- Upright tail fin of a toy quadcopter that looks like a jet fighter. It only has to look right and survive crashes.
- It stands on a foam tail deck. Datum: centre of the deck's slot, at deck level. The slot is 44.6 mm long, 5.3 mm wide and 7.5 mm deep, lengthwise to the craft.
- A 105 mm propeller turns beside it, 20 to 33 mm above the deck. Its axis is 33 mm ahead of the datum and 63.5 mm to one side.
- The carton leaves 84 mm above the deck. The deck ends 60 mm behind the datum.
- If the craft lands upside down, one fin may take its whole weight, 1.2 N.
- Mass: 1 g at most.
- The same fin serves left and right. 200,000 a year.

One gram decides the material. The outline covers about 3,900 mm², so even 1 mm of solid polypropylene would weigh 3.5 g. Bead foam of 30 g/l, 6.5 mm thick, comes to about 0.8 g and bends instead of breaking.

It is moulded lying flat and parted in its middle plane. Both faces are alike, so one mould serves both sides.

The fin is 61 mm high, 92 mm long at the root and 31 mm at the tip, with a swept leading edge for the fighter look. Its inner face stands 63.5 - 3.25 = 60.25 mm from the propeller's axis, nearly 8 mm clear of the blades. The free edges are rounded by 2.8 mm and the upper corners by 5 mm, so nothing sharp meets a face.

A tab of 44 x 7 x 5 mm fills the slot and leaves a thin gap for adhesive. It is drafted both ways from the parting plane.

CAD program (CadQuery, mm):

```python
"""Fin."""

import cadquery as cq

FIN_T = 6.5
FIN_EDGE_R = 2.8
FIN_CORNER_R = 5
FIN_ROOT_X, FIN_ROOT_L, FIN_TIP_X, FIN_TIP_L, FIN_H, FIN_NOSE_H = 341, 92, 395, 31, 61, 4
TAB_X, TAB_L, TAB_H, TAB_T = 402, 44, 7, 5


def make_fin():
    """Lies flat: x runs aft, y up from the tail deck, and z = 0 is the middle plane. The brief's datum is at (402, 0, 0)."""
    tab = (
        cq.Workplane("XY")
        .center(TAB_X, (1 - TAB_H) / 2)
        .rect(TAB_L, TAB_H + 1)
        .extrude(TAB_T / 2, taper=2)
    )
    outline = [
        (FIN_ROOT_X, -4),
        (FIN_ROOT_X + FIN_ROOT_L + 0.5, -4),
        (FIN_TIP_X + FIN_TIP_L, FIN_H),
        (FIN_TIP_X, FIN_H),
        (FIN_ROOT_X, FIN_NOSE_H),
    ]
    fin = (
        cq.Workplane("XY")
        .polyline(outline)
        .close()
        .extrude(FIN_T / 2, both=True)
        .edges("|Z")
        .filter(lambda e: e.Center().y > 0)
        .fillet(FIN_CORNER_R)
    )
    rim = fin.faces("|Z").edges().filter(lambda e: e.Center().y > -3)
    fin = rim.fillet(FIN_EDGE_R)
    below_deck = (
        cq.Workplane("XY")
        .box(2 * FIN_ROOT_L, 10, 2 * FIN_T)
        .translate((FIN_ROOT_X + FIN_ROOT_L / 2, -5, 0))
    )
    return fin.cut(below_deck).union(tab).union(tab.mirror("XY"))


result = make_fin()
```
